- Job: the upright hinge pin of a drone's folding arm. It is fitted from above and stays in for the drone's life, but a workshop must be able to take it out.
- Fork: two ears, each 12 mm thick, 42 mm over both, bored 8 mm. Each ear ends in an 8 mm radius round the bore.
- Between the ears turns a 17.8 mm thick tongue, also bored 8 mm, by 116° a few times a day.
- Below, an M6 lock nut, 7 mm high, on a 1.6 mm washer holds the pin. Tightening it must not stiffen the hinge.
- Load: while the arm is unlocked the pin alone carries it, 1.8 kg with its mass 0.4 m away, or 7 N m. In flight a lock on the joint's other side takes the bending.
- Spray mist and fertiliser, no greasing.
- 720 a year.

A lock nut that clamped the ears would seize the hinge, so the pin has a shoulder for it. The shank is 42.1 mm long against 42 mm of fork: the washer stops on the shoulder and leaves 0.1 mm of play.

The 7 N m act as a couple on the ears, whose middles are 30 mm apart: 233 N each. Six millimetres from there to the tongue make 1.4 N m, or about 28 MPa in a 7.96 mm shank. Stainless 303 carries that easily, stands the mist and turns well.

Below the shoulder are 11 mm of M6 thread, for 8.6 mm of washer and nut. The 14 mm head stays within the ears' rounded ends. Two flats, 11 mm apart, take a spanner while the nut is turned. The shank's end is chamfered to find the three bores.

CAD program (build123d, mm):

```python
"""Fold pin."""

from build123d import *

FOLD_D = 42
PIN_D = 8
CUT = Mode.SUBTRACT


def slab(w, h, start, end, spots=((0, 0),), r=0, plane=Plane.XY, mode=Mode.ADD):
    """Rectangular bosses with corners of radius r."""
    with BuildSketch(plane.offset(start)) as sketch:
        with Locations(*spots):
            if 2 * r == min(w, h):
                SlotOverall(max(w, h), min(w, h), rotation=90 * (h > w))
            elif r:
                RectangleRounded(w, h, r)
            else:
                Rectangle(w, h)
    extrude(sketch.sketch, amount=end - start, mode=mode)


def turned(profile, plane=Plane.XY, mode=Mode.ADD):
    """A profile of (diameter, height) points, revolved about the plane's normal."""
    with BuildSketch(Plane(plane.origin, plane.x_dir, -plane.y_dir)) as sketch:
        with BuildLine():
            Polyline(*[(d / 2, z) for d, z in profile], close=True)
        make_face()
    revolve(sketch.sketch, Axis(plane.origin, plane.z_dir), mode=mode)


def pair(pitch, y=0):
    return [(-pitch / 2, y), (pitch / 2, y)]


PIN_GRIP, PIN_SHANK, PIN_HEAD_D, PIN_HEAD_H, PIN_THREAD = FOLD_D + 0.1, PIN_D - 0.04, 14, 6, 11
PIN_PROFILE = [(4.6, -PIN_GRIP - PIN_THREAD), (6, 0.7 - PIN_GRIP - PIN_THREAD), (6, -PIN_GRIP), (PIN_SHANK - 0.6, -PIN_GRIP), (PIN_SHANK, 0.3 - PIN_GRIP),
               (PIN_SHANK, 0), (PIN_HEAD_D, 0), (PIN_HEAD_D, PIN_HEAD_H - 1), (PIN_HEAD_D - 2, PIN_HEAD_H)]
PIN_FLATS = 11

with BuildPart() as pin:
    turned([(0, PIN_PROFILE[0][1]), *PIN_PROFILE, (0, PIN_HEAD_H)])
    slab(10, 20, 2, PIN_HEAD_H, pair(PIN_FLATS + 10), mode=CUT)

result = pin.part
```
